A walking robot's foot needs an outer cover that looks like a shoe and keeps knocks off the metalwork; it carries no weight. From the floor under the ankle, with y forward, the foot's plate lies between z = 9 and 17 mm and within 72 mm of width, from y = −86 to 168. Screws come up through it at (0, −72) and (±22, 110), and a rubber sole, fitted afterwards, reaches up the cover's sides from z = 9. The ankle's axes cross at z = 80, where the leg's two arms, 34 mm out from the middle and reaching 22 mm below the axes, tilt 20° to each side and lean 30° forward and 50° back. Between them a bracket 30 mm wide, already in place when the cover goes on, stands on the plate; it lies between y = −51 and 32 and rises to z = 90. At its heel, at y = −43 and z = 80, it holds the leg's two push rods, whose joints are 22 mm across and reach 32 mm out from the middle. The cover should stay within 300 × 100 mm, is scuffed daily indoors, and is needed 800 times a year.

The cover is a thin, curved shell that gets scuffed, so I mould it in ASA with a 2.4 mm wall. It is open underneath and narrows upward, so a plain two-plate mould releases it. Where the roof drops to the toe, a hollow with the outside's own rows would thin the wall to about 1.5 mm in a band across the top, near y = 125. So the hollow's roof drops 2 mm sooner than the outside and lies 0.4 mm lower in the toe, which keeps the full 2.4 mm there.

It is 280 mm long and 90 mm wide, with domed heel and toe, and starts at z = 9. Beside the ankle its lower rim disappears behind the sole, which hides the gate too.

The ankle decides the opening. When the leg tilts 20°, the arm's lower corner comes down to 80 − (22 cos 20° + 34 sin 20°) = 48 mm. The mouth is cut right across the shoe, down to 43 to 45 mm beside the ankle, and rises toward heel and instep.

Three bosses hang from the roof and stand on the plate at z = 17. Their 2.3 mm pilot holes take tapping screws from below, where the sole covers the heads.

The model, in CadQuery:

```python
"""Shoe."""

import math
import cadquery as cq

PILOT = 2.3  # for 2.9 tapping screws in plastic
SOLE_T = 9
FOOT_PLATE_T = 8
SHOE_ROWS = ((-96, 44, 76), (-48, 45, 77), (-25, 44, 73), (5, 41, 69), (45, 40, 61), (90, 41, 51), (125, 42, 42), (184, 42, 34))  # along the foot, half width, top
SHOE_HEEL, SHOE_TOE, SHOE_WALL = 40, 50, 2.4
TOE_ROOF = ((123, 42, 42), (184, 42, 33.6))  # the hollow's last two rows: its roof drops sooner and lies lower, or the wall would thin to 1.5 near y = 125
SHOE_MOUTH = ((-76, 90), (-73, 73, 8), (-47, 43, 5), (0, 45, 25), (30, 56, 20), (42, 90))
SHOE_SCREWS = ((0, -72), (22, 110), (-22, 110))


def loft_section(y, half, top, mid, n=2.6):
    """The outline across Y at y, widest at height mid. n: 2 an ellipse, 6 nearly square."""
    fine = []
    for k in range(401):
        c, s = math.cos(k * math.pi / 400), math.sin(k * math.pi / 400)
        fine.append(cq.Vector(-half * math.copysign(abs(c) ** (2 / n), c), y, mid + (top - mid) * abs(s) ** (2 / n)))
    fine[-1] = cq.Vector(half, y, mid)
    run = [0]
    for a, b in zip(fine, fine[1:]):
        run.append(run[-1] + (b - a).Length)
    points = [fine[0]]
    for k in range(1, 12):
        s = run[-1] * k / 12
        i = max(j for j, r in enumerate(run) if r <= s)
        points.append(fine[i] + (fine[i + 1] - fine[i]) * ((s - run[i]) / (run[i + 1] - run[i])))
    points.append(fine[-1])
    ways = [cq.Vector(0, 0, way * run[-1] / 12) for way in (1, -1)]
    arch = cq.Edge.makeSpline(points, tangents=ways, parameters=list(range(13)), scale=False)
    return cq.Wire.assembleEdges([arch, cq.Edge.makeLine(fine[-1], fine[0])])


def rounded_end(row, depth):
    """Rows that close an end over depth with a dome."""
    y, half, top = row
    return [(y + depth * (1 - math.sqrt(1 - f * f)), half * f, SOLE_T + (top - SOLE_T) * f)
            for f in (0.12, 0.2, 0.3, 0.4, 0.5, 0.6, 0.7, 0.8, 0.87, 0.93, 0.97, 0.99, 1)]


def even(rows):
    """Rows at even steps, on curves that pass through the given ones and never overshoot them."""
    steps = [math.hypot(b[0] - a[0], max(abs(b[1] - a[1]), abs(b[2] - a[2]))) for a, b in zip(rows, rows[1:])]
    rates = [[(v - u) / h for u, v in zip(a, b)] for a, b, h in zip(rows, rows[1:], steps)]
    slopes = [rates[0], *([2 * p * q / (p + q) if p * q > 0 else 0 for p, q in zip(a, b)] for a, b in zip(rates, rates[1:])), rates[-1]]
    out, count = [], min(max(round(sum(steps) / 12), 14), 36)
    for i in range(count):
        s, k = i * sum(steps) / (count - 1), 0
        while k < len(steps) - 1 and s > steps[k]:
            s, k = s - steps[k], k + 1
        t, h = s / steps[k], steps[k]
        out.append([(1 + 2 * t) * (1 - t) ** 2 * a + t * (1 - t) ** 2 * h * p + t * t * (3 - 2 * t) * b + t * t * (t - 1) * h * q
                    for a, b, p, q in zip(rows[k], rows[k + 1], slopes[k], slopes[k + 1])])
    return out


def laid(rows, wall=0):
    rows = list(rows)
    if wall:
        near = [(rows[max(k - 1, 0)], rows[min(k + 1, len(rows) - 1)]) for k in range(len(rows))]
        rows = [(r[0], *(r[i] - wall * math.hypot(1, (b[i] - a[i]) / (b[0] - a[0])) for i in (1, 2))) for r, (a, b) in zip(rows, near)]
    heel = (rows[0][0] + wall, *rows[0][1:])
    toe = (rows[-1][0] - wall, *rows[-1][1:])
    return even(rounded_end(heel, SHOE_HEEL - wall) + rows[1:-1] + rounded_end(toe, wall - SHOE_TOE)[::-1])


def lofted(rows, wall=0):
    """A smooth solid along Y through rows (y, half width, top); with wall, the room inside it."""
    mid = SOLE_T - 1 if wall else SOLE_T
    return cq.Workplane(obj=cq.Solid.makeLoft([loft_section(*r, mid) for r in laid(rows, wall)]))


room = lofted(SHOE_ROWS[:-2] + TOE_ROOF, SHOE_WALL)
for x, y in SHOE_SCREWS:  # bosses
    room = room.cut(cq.Workplane(obj=cq.Solid.makeCone(3, 3.75, 80 - FOOT_PLATE_T, cq.Vector(x, y, SOLE_T + FOOT_PLATE_T))))

mouth = cq.Workplane("YZ").polyline([p[:2] for p in SHOE_MOUTH]).close().extrude(60, both=True)
for y, z, radius in SHOE_MOUTH[1:-1]:
    mouth = mouth.edges(cq.selectors.NearestToPointSelector((0, y, z))).fillet(radius)

pilots = cq.Workplane("XY", origin=(0, 0, SOLE_T)).pushPoints(SHOE_SCREWS).circle(PILOT / 2).extrude(18)

result = lofted(SHOE_ROWS).cut(room).cut(mouth).cut(pilots)
```
